Two proximity switches tell a small lift where to stop. They need something to hold them beside the moving flag.

- Datum: the top of the vehicle's floor plate and the flag's face. The flag moves straight up and down.
- Switches: M8 × 1, 42 mm long, held by nuts. They lie level, one above the other, 127 and 177 mm above the floor plate, with their tips 1.5 mm from the flag.
- Each must adjust by about 3 mm up or down, to set the ends of the stroke.
- The floor plate has two M5 threads, 20 mm apart, 6 mm out from the flag's face on the switches' side.
- The lift's underside comes down to 201 mm above the floor plate.
- Loads: only vibration and a tug on a cable. 150 a year.

One strip with one fold is enough: a foot on the floor plate and an upright for the switches. I cut it by laser from 3 mm DC01, 36 mm wide, and zinc it. The upright alone doesn't stay steady when somebody pulls a cable. Its section has 36 × 3³ / 12 = 81 mm⁴, so 20 N at the upper switch bends it by 20 × 177³ / (3 × 210,000 × 81) = 2.2 mm, more than the 1.5 mm gap to the flag. Both cables must therefore be tied to the upright 40 mm above the floor plate, with a little slack above the tie. The same pull then moves the upper switch by about 0.2 mm.

The upright stands 23 mm from the flag's face, so it grips the 42 mm switches near their middle, with room for a nut on each side. It ends 189 mm above the floor plate and leaves 12 mm under the lowered lift.

The switch holes are upright slots, 8.5 mm wide and 14.5 mm long. An M8 body moves 3 mm either way in them, and that sets each end of the stroke without shims. The foot turns toward the flag, and two M5 screws hold it on the way there.

The model, in OpenSCAD:

```openscad
// Switch bracket, in the vehicle's coordinates: the floor plate's top is at z = 33 and the flag's face at y = -74.

$fn = 96;

STROKE = 50;
BASE_Z = 25;
BASE_T = 8;
BASE_TOP = BASE_Z + BASE_T;
SWITCH_X = 180;
SWITCH_Y = -100;
FLAG_Z = 160;
SWITCH_SET = 3;
SWITCH_Z = [FLAG_Z, FLAG_Z + STROKE];  // the flag's lower edge passes them at the ends of the stroke
SWITCH_FOOT = [for (x = [-10, 10]) [SWITCH_X + x, -80]];
CLEAR_5 = 5.5;
T = 3;
WIDTH = 36;
FOOT = 31.5;
eps = 0.01;

function arc(c, r, a0, a1, n = 24) =
    [for (i = [0:n]) let (a = a0 + (a1 - a0) * i / n) c + r * [cos(a), sin(a)]];

// The section of a bent strip with its outer corner at the origin; the inside radius is one thickness.
module folded(t, foot, height) {
    c = [2 * t, 2 * t];
    polygon(concat(
        [[0, height]],
        arc(c, 2 * t, 180, 270),
        [[foot, 0], [foot, t]],
        arc(c, t, 270, 180),
        [[t, height]]
    ));
}

// A slot along z, cut through a wall that starts at y = 0.
module slot(length, d, t) {
    hull()
        for (z = [-1, 1] * (length - d) / 2)
            translate([0, -eps, z])
                rotate([-90, 0, 0])
                    cylinder(d = d, h = t + 2 * eps);
}

module switch_bracket() {
    difference() {
        translate([SWITCH_X, SWITCH_Y, BASE_TOP])
            rotate([90, 0, 90])
                linear_extrude(WIDTH, center = true)
                    folded(T, FOOT, SWITCH_Z[1] + 12 - BASE_TOP);

        for (p = SWITCH_FOOT)
            translate([p[0], p[1], BASE_TOP - eps])
                cylinder(d = CLEAR_5, h = T + 2 * eps);

        for (z = SWITCH_Z)  // the slots set the ends of the stroke
            translate([SWITCH_X, SWITCH_Y, z])
                slot(8.5 + 2 * SWITCH_SET, 8.5, T);
    }
}

switch_bracket();
```
